Six legs of a small walking toy each end in a bare plastic tip, which slips on a table. Design the shoe that a child pushes onto it.

- Leg tip: 1.8 mm (sideways) × 3.2 mm (fore and aft), nearly straight for its last 5 mm, ending 1.9 mm above the floor.
- On each broad side the tip has a barb 2 mm wide, 0.3 mm proud, with its shoulder 2.2 to 2.5 mm above the end.
- At floor level the middle and rear legs' centre lines come within 12.8 mm of each other, so toe and heel together must stay shorter than that.
- The toy weighs up to 90 g and pushes itself along by friction at the feet.
- One shoe fits every leg, left or right.
- It should read as a little laced boot.
- Quantity: 600,000 a year.

Grip and a stretch fit both call for rubber, and 600,000 pieces call for a mould, so the shoe is injection moulded in TPE.

The socket is 1.6 × 3.0 mm, 0.2 mm smaller than the leg each way, so it hugs the tip. A recess matches the barbs and stops the shoe walking off.

From the leg's centre the toe reaches 8.1 mm and the heel 3.1. That makes 11.2 mm and leaves 1.6 mm between neighbouring shoes at their closest. The shape is the same left and right, so one mould serves all six feet.

Seven V grooves, 0.45 mm deep, tread the sole and leave about 1.4 mm of rubber under the leg. The cuff dips at the ankle, and three 0.7 mm laces cross the instep. Laces and barb recess are undercuts, but the soft material flexes out of the steel without slides.

The part in build123d (millimetres):

```python
"""Shoe."""

from build123d import *

SHIN_T = 1.8
SHIN_W = 3.2
SHOE_TIGHT, SHOE_BARB = 0.2, 0.3
LEG_TIP = -27.8
SOLE_DROP = 29.7
SOLE = [(0, 8, 3.4, 3), (1.1, 8.1, 3.5, 3.1)]  # height, toe, half width, heel
WELT = [(1.1, 7.9, 3.3, 2.9), (2.1, 7.8, 3.25, 2.85)]
UPPER = [(2.1, 7.5, 3.05, 2.7), (2.9, 7, 2.95, 2.7), (3.9, 5.6, 2.75, 2.7), (5.3, 4.1, 2.45, 2.65), (7.6, 2.8, 2.15, 2.6)]
CUFF = [(-4, 6.9), (-2.4, 7.45), (-0.6, 6.7), (1.2, 6.1), (3.2, 6.4)]  # from the tongue, through the dip at the ankle, to the heel
LACES = [(-5.85, 3.7), (-4.75, 4.6), (-3.85, 5.6)]
LACE_D, LACE_W, LACE_BOW = 0.7, 2.8, 0.55
TREADS, TREAD_PITCH, TREAD = 7, 1.3, 0.45


def shoe_barb():
    """At the leg's tip, and its recess in the shoe."""
    with BuildPart() as barb:
        with BuildSketch(Plane.XZ):
            half = [(SHIN_T / 2 - SHOE_TIGHT, 0.4), (SHIN_T / 2 + SHOE_BARB, 2.2), (SHIN_T / 2 - SHOE_TIGHT, 2.5)]
            Polygon(*half, *[(-x, z) for x, z in half[::-1]], align=None)
        extrude(amount=SHIN_W / 2 - 0.6, both=True)
    return barb.part


with BuildPart() as lace:
    with BuildLine() as bow:
        ThreePointArc((-LACE_W / 2, LACE_BOW), (0, 0), (LACE_W / 2, LACE_BOW))
    with BuildSketch(Plane(bow.line @ 0, x_dir=(0, 0, 1), z_dir=bow.line % 0)):
        Circle(LACE_D / 2)
    sweep(path=bow.line)
    fillet([e for face in lace.faces().filter_by(GeomType.PLANE) for e in face.edges()], LACE_D / 2 - 0.05)
with BuildPart() as shoe:
    for rows in (SOLE, WELT, UPPER):
        for z, toe, half, heel in rows:
            with BuildSketch(Plane.XY.offset(z)):
                with BuildLine():
                    left = [(0.72 * half, 0.72 * heel), (0.95 * half, 0), (half, -0.45 * toe), (0.72 * half, -0.86 * toe)]
                    Spline((0, heel), *left, (0, -toe), *[(-x, y) for x, y in left[::-1]], periodic=True)
                make_face()
        loft()
    top = UPPER[-1][0] + 1
    with BuildSketch(Plane.YZ):
        with BuildLine():
            Spline(*CUFF)
            Polyline(CUFF[-1], (CUFF[-1][0], top), (CUFF[0][0], top), CUFF[0])
        make_face()
    extrude(amount=5, both=True, mode=Mode.SUBTRACT)
    with Locations(*[(0, y, z) for y, z in LACES]):
        add(lace.part)
    with BuildSketch(Plane.YZ):
        with Locations((-2.4, 0)):
            with GridLocations(TREAD_PITCH, 0, TREADS, 1):
                Polygon((-TREAD, -0.2), (TREAD, -0.2), (0, TREAD), align=None)
    extrude(amount=5, both=True, mode=Mode.SUBTRACT)
    with BuildSketch(Plane.XY.offset(SOLE_DROP + LEG_TIP)):  # the socket stretches over the leg's tip
        RectangleRounded(SHIN_T - SHOE_TIGHT, SHIN_W - SHOE_TIGHT, 0.3)
    extrude(amount=top, mode=Mode.SUBTRACT)
    add(Pos(0, 0, SOLE_DROP + LEG_TIP) * shoe_barb(), mode=Mode.SUBTRACT)

result = shoe.part
```
